A sweeper looks down at its front right corner with a dome camera, held in a hollow pod on the roof. This is the pod's lower shell.

Datum: the cable hole in the roof, 280 mm right of the middle. Distances run outward along the pod, which points 27° ahead of sideways; heights are above the floor, in mm.

- It meets the upper shell along the pod's widest line. Half width and height: 54 and 1255 at 15; 46 and 1251 at 100; 42 and 1227 at 160; 33 and 1221 at 207. The tip is at 219.
- Inboard it ends against the roof's crowned skin, supplied as a surface.
- The camera hangs at 180, on a level seat at height 1184. It weighs 90 g, with a 52 mm flange and an M22 stem. Its nut, 31 mm across corners, is glued inside before the upper shell goes on, and the camera screws in from below.
- The lead runs through the pod.
- Outdoors, painted, 200 a year.

Both faces of this shell matter: the outside shows, and the inside must seat a nut and match the upper shell. Forming would control only one of them, so I injection mould it in ABS, although 200 a year is a small run for a mould.

The wall is about 3 mm, also under the camera, so it cools evenly. The parting face follows the pod's widest line. Below it the sides only close in, and the shell leaves the mould freely. The tip has 3° of draft.

The camera's seat is a flat 44 mm across that stands 2 mm below the pod's curved underside, with a 22.5 mm hole for the stem. A 22 mm hole would be too tight: an M22 thread measures up to 21.97 mm, and the scatter of moulding and the paint would use up the 0.03 mm that is left. At 22.5 mm they have 0.53 mm. I place the gate on this seat, 16.5 mm from the camera's axis, in a well 6 mm across and 0.8 mm deep. The flange covers it, and what is left of the gate can't tilt the camera.

The part in CadQuery (millimetres):

```python
"""Right front pod base.

The origin lies on the floor under the steering axis; x is to the robot's left, y rearward, z up.
The cable hole is at x = -280, y = -60. The figures are those of the left pod, which is mirrored at the end.
"""

import math
from itertools import accumulate
import cadquery as cq

HOOP_TOP = 1200
LEAD = 0.5  # lead-in chamfer
WALL = 3
BOND = 0.2
WAIST, LEAN_HEIGHT = 500, 660  # the hull is upright below its waist, and leans in above it
NOSE_Y, NOSE_LEAN, NOSE_DEPTH = -230, 44, 220
SHOULDER_X, SHOULDER_LEAN = 430, 67
FLANK_X, FLANK_LEAN, FLANK_Y = 450, 24, 690  # behind FLANK_Y the flank is curved one way only
FACE_Y = 1440  # raised face of the rear panel
BROW = (-180, 1212)  # front of the roof's rim: y, z
RIM_SLOPE = 4.5
ROOF_Z, PLATEAU = 1390, (0.76, 640, 1310)  # the flat top: its share of the rim's width, its front and back
POD_ROOT, POD_TURN, POD_REACH = (280, -60), -27, 180  # front pod: its cable hole in the roof, its heading, and how far out its camera hangs
POD_SEAT = 2
POD_ROWS = [(-120, 26, 1232, 1260), (-98, 35, 1230, 1267), (-60, 46, 1228, 1275), (-25, 52, 1229, 1278), (15, 54, 1231, 1279), (60, 51, 1234, 1277), (100, 46, 1228, 1274),
            (133, 43, 1202, 1270), (160, 42, 1187, 1267), (185, 41, 1186, 1263), (207, 33, 1186, 1256), (219, 18, 1190, 1246)]
POD_HEEL = [(-72, -46), (-84, -35), (-89, -25), (-84, -10), (-73, 10), (-56, 30), (-33, 45), (0, 58)]
GATE_OUT, GATE_WELL = 16.5, (6, 0.8)  # a lower shell's gate is sunk in the camera's seat: distance from the camera's axis; diameter and depth of its well
STEM_HOLE = 22.5  # passes the camera's M22 stem, with play for moulding scatter and paint
Z = cq.Vector(0, 0, 1)


def polar(r, degrees):
    return (r * math.cos(math.radians(degrees)), r * math.sin(math.radians(degrees)))


def bezier(points, t):
    return sum((cq.Vector(p) * (math.comb(3, k) * t**k * (1 - t) ** (3 - k)) for k, p in enumerate(points)), cq.Vector())


def hull(s, z):
    """The hull at height z. s runs from 0 at the middle of the nose over 1 at the shoulder and 2 at the flank to 3 at the tail; it is negative on the right."""
    lean = (max(z - WAIST, 0) / LEAN_HEIGHT) ** 2
    nose, shoulder, flank = NOSE_Y + NOSE_LEAN * lean, SHOULDER_X - SHOULDER_LEAN * lean, FLANK_X - FLANK_LEAN * lean
    if abs(s) <= 1:
        p = bezier([(0, nose), (0.66 * shoulder, nose), (shoulder - 14, nose + 31), (shoulder, nose + NOSE_DEPTH)], abs(s))
    elif abs(s) <= 2:
        p = bezier([(shoulder, nose + NOSE_DEPTH), (shoulder + 16, nose + NOSE_DEPTH + 216), (flank, FLANK_Y - 200), (flank, FLANK_Y)], abs(s) - 1)
    else:
        p = cq.Vector(flank, FLANK_Y + (abs(s) - 2) * (FACE_Y - FLANK_Y))
    return cq.Vector(math.copysign(p.x, s), p.y, z)


def rim_z(y):
    return BROW[1] + (y - BROW[0]) * math.tan(math.radians(RIM_SLOPE))


def steps(a, b, count):
    return [a + (b - a) * k / count for k in range(count + 1)]


ROOF = cq.Plane(cq.Location((0, *BROW), (1, 0, 0), RIM_SLOPE))  # the roof is built on the plane of its rim


def roof_rim():
    """Points round the rim, from the middle of the tail over the right side to the brow and back."""
    half = []
    for s in [*steps(0, 1, 7), *steps(1, 2.76, 9)[1:], 2.85]:
        z = BROW[1]
        for _ in range(6):
            z = rim_z(hull(s, z).y)
        half.append((hull(s, z).x, hull(s, z).y))
    x = half[-1][0] - 1
    half += [(x, FACE_Y - 60), (x - 12, FACE_Y - 28), (x - 42, FACE_Y - 8), (x - 95, FACE_Y + 1), (x - 180, FACE_Y + 4), (x - 290, FACE_Y + 5), (0, FACE_Y + 5)]
    return [cq.Vector(x, y, rim_z(y)) for x, y in [*((-x, y) for x, y in half[:0:-1]), *half[:-1]]]


def roof_point(rim, t):
    """The roof's surface on the way from a point of its rim (t = 0) up to the flat top (t = 1)."""
    share, front, back = PLATEAU
    top = cq.Vector(rim.x * share, front + (back - front) * (rim.y - BROW[0]) / (FACE_Y - BROW[0]), ROOF_Z)
    run, rise = cq.Vector(top.x - rim.x, top.y - rim.y, 0), ROOF_Z - rim.z
    wall = 0.55 * rise / (1 + (run.Length / 560) ** 2)
    return bezier([rim, rim + Z * wall + run.normalized() * (0.2 * wall), top - run * 0.5 - Z * (0.15 * rise), top], t)


def roof_crown(depth):
    rim, rings = roof_rim(), []
    spacing = [0, *accumulate(math.sqrt((b - a).Length) for a, b in zip(rim, [*rim[1:], rim[0]]))]
    for t in steps(0, 1, 24):
        points = []
        for k, p in enumerate(rim):
            up = (roof_point(p, t + 0.001) - roof_point(p, t - 0.001)).normalized()
            here = roof_point(p, t)
            along = (roof_point(rim[(k + 1) % len(rim)], t) - here).normalized() + (here - roof_point(rim[k - 1], t)).normalized()
            q = here - along.cross(up).normalized() * depth
            if t == 0:
                q = q - up * ((q - ROOF.origin).dot(ROOF.zDir) / up.dot(ROOF.zDir))
            points.append(cq.Vector(q.x, q.y, ROOF_Z - depth) if t == 1 else q)
        rings.append(cq.Wire.assembleEdges([cq.Edge.makeSpline(points, periodic=True, parameters=spacing)]))
    return cq.Workplane(obj=cq.Solid.makeLoft(rings))


def pod_body(rows, depth):
    """A wing along x through rounded sections, depth under its surface."""
    sections = []
    for k, (x, half, low, top) in enumerate(rows):
        before, after = rows[max(k - 1, 0)], rows[min(k + 1, len(rows) - 1)]
        side, under, over = (depth * math.hypot(1, (b - a) / (after[0] - before[0])) for a, b in zip(before[1:], after[1:]))
        low, top = low + under, top - over
        if k == len(rows) - 1:
            x -= depth
        points = []
        for a in (q + b for q in (270, 0, 90, 180) for b in (0, 20, 45, 70)):
            y, z = (math.copysign(round(abs(c), 6) ** 0.62, c) for c in polar(1, a))
            points.append(cq.Vector(x, (half - side) * y, (top - low) / 2 * z + (low + top) / 2))
        sections.append(cq.Wire.assembleEdges([cq.Edge.makeSpline(points, periodic=True, parameters=list(range(17)))]))
    wing = cq.Workplane(obj=cq.Solid.makeLoft(sections))
    for draft in (3, -3):  # the tip
        c, s = polar(1, draft)
        tip = cq.Plane(origin=(rows[-1][0] - depth - 0.5, 0, sum(rows[-1][2:]) / 2), xDir=(0, 1, 0), normal=(c, 0, s))
        wing = wing.cut(cq.Workplane(tip).rect(200, 200).extrude(20))
    return wing


def pod_underside(rows):
    """The room under a pod's parting face, which runs through its widest line."""
    line = [(x, (low + top) / 2) for x, _, low, top in rows]
    line = [(line[0][0] - 45, line[0][1]), *line, (line[-1][0] + 45, line[-1][1])]
    return (
        cq.Workplane("XZ")
        .spline(line)
        .lineTo(400, line[-1][1])
        .lineTo(400, HOOP_TOP - 100)
        .lineTo(-300, HOOP_TOP - 100)
        .lineTo(-300, line[0][1])
        .close()
        .extrude(260, both=True)
    )


def pod_heel(line):
    """The room inboard of a pod's land."""
    return (
        cq.Workplane("XY", origin=(0, 0, HOOP_TOP))
        .spline(line)
        .lineTo(line[-1][0], 70)
        .lineTo(-150, 70)
        .lineTo(-150, -70)
        .lineTo(line[0][0], -70)
        .close()
        .extrude(ROOF_Z - HOOP_TOP)
    )


def make_left_front_pod_base():
    seat = POD_ROWS[-2][2] - POD_SEAT
    camera = cq.Vector(POD_REACH, 0, seat)
    well = cq.Solid.makeCone(GATE_WELL[0] / 2, GATE_WELL[0] / 2 - LEAD, GATE_WELL[1], pnt=cq.Vector(POD_REACH - GATE_OUT, 0, seat))
    outside = (
        pod_body(POD_ROWS, 0)
        .cut(pod_heel(POD_HEEL))
        .union(cq.Workplane(obj=cq.Solid.makeCone(22, 24, 11, pnt=camera)))
        .cut(cq.Workplane(obj=well))
    )
    inside = pod_body(POD_ROWS, WALL).union(cq.Workplane(obj=cq.Solid.makeCone(19.5, 21.5, 11, pnt=camera + Z * WALL)))
    hole = cq.Workplane("XY", origin=camera.toTuple()).circle(STEM_HOLE / 2).extrude(20)
    return (
        outside.intersect(pod_underside(POD_ROWS))
        .cut(inside)
        .cut(hole)
        .rotate((0, 0, 0), (0, 0, 1), POD_TURN)
        .translate((*POD_ROOT, 0))
        .cut(roof_crown(-BOND / 2))
    )


def make_right_front_pod_base():
    return make_left_front_pod_base().mirror("YZ")


result = make_right_front_pod_base()
```
